- Holds the steel plates that split and cool a switching arc at one break of a 690 V pole, and lets the gas out at the far end.
- Datum: rotor axis; u outward, w away from the fixed contact.
- Six plates, 1.5 mm thick, 21 mm long and 23.4 mm wide, narrowing to 23.0 mm at the far end, lie at 3.5 mm pitch. The first begins at w -4.6. They go in from the rotor's side.
- A contact bridge, 8 mm thick, sweeps across the plates out to u 33.
- Case ribs stand at u 25 and u 49, and its wall at w 17.4. The chamber is 27.2 mm wide at w 0 and 26.8 mm at that wall.
- The fixed conductor has a flat face at w -11, which ends at u 33. At some breaks a terminal bar lies at w -7 beyond u 46.
- 7,000 breaks at 250 A.
- Eight per switch, 400,000 a year.

The housing must insulate the plates from one another and survive beside the arc. I use glass-filled V0 polyamide. The arc's heat drives gas from its surface, which helps to cool the arc.

Injection moulding suits 400,000 a year, and every hollow opens toward the mouth, so one core forms them all. The box is 26.6 mm wide and 24 mm long, to sit between the case's ribs.

The side walls are 3 mm thick, with plate slots 1.4 mm deep. The slots taper in height from 1.9 mm at the mouth to just under 1.5 mm at the back, so that each plate slides in freely and then wedges lightly.

Front and back are cut away at the mouth, 12 mm wide and 10 mm deep, so that the 8 mm bridge can pass.

Ten vents, 8 x 1.6 mm, pierce the end wall, two behind each gap between plates. Two feet stand on the fixed conductor.

CAD program (CadQuery, mm):

```python
"""Chute housing: x across, y = -d with d = w + 26, z = u - 25."""

import cadquery as cq

DEPTH = 82.5
DRAFT = 0.6
FLOOR = 3
CEILING = 43.4
PAD = 19
BAR_T = 3
BAR_R = 4.5
RUNNER_END = 33
U_TOP = FLOOR + 2 * BAR_R + BAR_T
CHUTE_V, CHUTE_L, CHUTE_HALF, CHUTE_BACK, CHUTE_TOP = 25, 24, 13.3, 3, CEILING - 0.5
SPLITTER_T, SPLITTER_HALF, SPLITTER_PITCH = 1.5, 11.7, 3.5
SPLITTERS = [PAD + 2.4 + k * SPLITTER_PITCH for k in range(6)]


def block(x0, x1, y0, y1, z0, z1, angle=DRAFT):
    """A moulded block that has these sizes at z0 and tapers toward z1."""
    return (
        cq.Workplane("XY", origin=((x0 + x1) / 2, (y0 + y1) / 2, z0))
        .rect(x1 - x0, y1 - y0)
        .extrude(z1 - z0, taper=angle)
    )


def chute_room():
    """The inside of a chute housing: x across, y = -d, z from its mouth to its vents."""
    deep = CHUTE_L - CHUTE_BACK
    room = block(3 - CHUTE_HALF, CHUTE_HALF - 3, 1.5 - CHUTE_TOP, -PAD - 1.5, 0, deep)
    room = room.union(block(-6, 6, -DEPTH, 20, 0, 10, angle=3))
    slot = block(-SPLITTER_HALF, SPLITTER_HALF, -SPLITTER_T - 0.21, 0.21, 0, deep)
    for d in SPLITTERS:
        room = room.union(slot.translate((0, -d, 0)))
    vent = block(-4, 4, -0.8, 0.8, deep, CHUTE_L)
    for x in (-5, 5):
        for d in SPLITTERS[:-1]:
            room = room.union(vent.translate((x, -d - (SPLITTER_T + SPLITTER_PITCH) / 2, 0)))
    return room


chute = block(-CHUTE_HALF, CHUTE_HALF, -CHUTE_TOP, -PAD, 0, CHUTE_L)
foot = block(-1.5, 1.5, -PAD - 1, -U_TOP, 0, RUNNER_END - CHUTE_V)
for x in (1.5 - CHUTE_HALF, CHUTE_HALF - 1.5):  # feet on the fixed conductor
    chute = chute.union(foot.translate((x, 0, 0)))
chute = chute.cut(chute_room())

result = chute
```
